- Wets the whole length of a scrubbing roller, from inside its hood.
- Datum: the roller's axis, at the middle of its length; x along it, y rearward, z up.
- Roller: 90 mm diameter, 370 long.
- Hood: underside at z 50.5, ends at x ±190.
- Feed: two stainless hose tails at x ±112, y 26. Each has a 5 mm spigot that enters the bar from above and an 8 mm shoulder that stands on it; they also carry the bar.
- Flow: 300 ml a minute in all, with detergent.
- It must open at the ends, to flush out scale.
- 1,000 a year.

At y 26 there are 14 mm between the bristles and the hood, so a 10 mm tube fits, 2.4 mm clear of the roller. I saw it from stock stainless 304, which resists detergent and welds to the tails. A 1.5 mm wall gives the weld some metal and leaves a 7 mm bore that push-in plugs can close.

It is 364 mm long. Eighteen 1 mm holes, 20 mm apart, point straight down and span 340 mm; the bristles spread the water to the roller's ends. The bore has 38 mm² against 14 mm² for all the jets, so the water reaches the last hole without much loss.

The flow is small: each jet leaves at only 0.35 m/s, a head of about 6 mm of water. A tilt of 1 degree along the bar makes as much difference, so evenness is to be tested. Two 5 mm holes on top take the tails.

The model, in OpenSCAD:

```openscad
// Spray bar. It lies along x and wets the whole roller.
//
// The origin is the middle of the bar's own axis, which lies at y 26, z 45.5 from the roller's axis.

$fn = 96;
eps = 0.01;

NOZZLE_X = 112;
SPRAY_D = 10;
SPRAY_WALL = 1.5;
SPRAY_L = 364;
JET_D = 1;
JET_PITCH = 20;
JET_COUNT = 18;
FEED_D = 5;

JETS = [for (k = [0 : JET_COUNT - 1]) (k - (JET_COUNT - 1) / 2) * JET_PITCH];

// A cylinder along x, centred on the origin.
module rod(d, length) {
    rotate([0, 90, 0])
        cylinder(d = d, h = length, center = true);
}

module bar() {
    difference() {
        rod(SPRAY_D, SPRAY_L);
        rod(SPRAY_D - 2 * SPRAY_WALL, SPRAY_L + 2 * eps);

        for (x = JETS)
            translate([x, 0, -SPRAY_D])
                cylinder(d = JET_D, h = SPRAY_D);

        for (x = [-NOZZLE_X, NOZZLE_X])
            translate([x, 0, 0])
                cylinder(d = FEED_D, h = SPRAY_D);
    }
}

bar();
```
